Water spilt on our robot's control console must run off to the flanks and not reach the boards. At each side a gap between console and hood needs a seal: two per machine, 400 a year.

Lengths run forward from the front face of the foam strip behind the console, heights from the hood's flat top. The console's underside lies 12.8 mm up at the start and falls at 1.5° to 11.1 mm at 64 mm, where the front shell begins. The console's sides lie 230 mm from the robot's centreline. The hood's flat top starts at 18 mm and reaches in to 212 mm from that line; before 18 mm, only its cut edge stands beside the seal, 232 mm from the robot's centreline. It ends at 62 mm in a round of 8 mm radius. Another foam gasket stands from 61 to 64 mm, its top 8 mm down.

The front shell comes off for service, and the seal with it. There's no load beyond its own squeeze.

All the faces that matter lie in the side view, so I cut that outline from closed-cell foam sheet 10 mm thick. The laser then gives the slope and the nose, and no tool is needed.

The upper edge follows the console's 1.5°. The lower edge lies 4 mm below the hood's top, so the foam, 15 to 17 mm high, is squeezed by about a quarter. At the rear it overlaps the strip behind it by 1 mm.

At the front a nose drops another 6 mm round the hood's edge and presses 2 mm onto the upright gasket, so that no gap stays open at the corner. A 4 mm round leads into the nose.

The 10 mm width runs from 223 to 233 mm off the centreline. Over the first 18 mm, where there is nothing below, the seal closes sideways against the hood's edge with 1 mm of squeeze.

CAD program (CadQuery, mm):

```python
"""Side seal. y runs forward from the robot's wheel axle and z up from the floor: the brief's zero lies at y = 102, z = 588. x = 0 is the middle of the seal's width."""

import math
import cadquery as cq

FRONT = (1, 130, 252, 3.3, 120, 599, 3.6)
SHELL_BACK = 166
TOP_FALL = 1.5
BOND = 0.1
CHANNEL_TOP = 588
CHANNEL_FRONT = 164
SEAL_Y = (80, 102)
SIDE_SEAL_T = 10

slope = math.tan(math.radians(TOP_FALL))
console_z = FRONT[5] + SHELL_BACK * slope + BOND

top = [(y, console_z - y * slope) for y in (SHELL_BACK, SEAL_Y[1] - 1)]
foot = CHANNEL_TOP - 4
nose = [(CHANNEL_FRONT - 7, foot), (CHANNEL_FRONT - 3, foot - 6), (SHELL_BACK, foot - 6)]

seal = (
    cq.Workplane("YZ")
    .polyline([*top, (SEAL_Y[1] - 1, foot), *nose])
    .close()
    .extrude(SIDE_SEAL_T / 2, both=True)
    .edges(cq.selectors.NearestToPointSelector((0, CHANNEL_FRONT - 7, foot)))
    .fillet(4)
)

result = seal
```
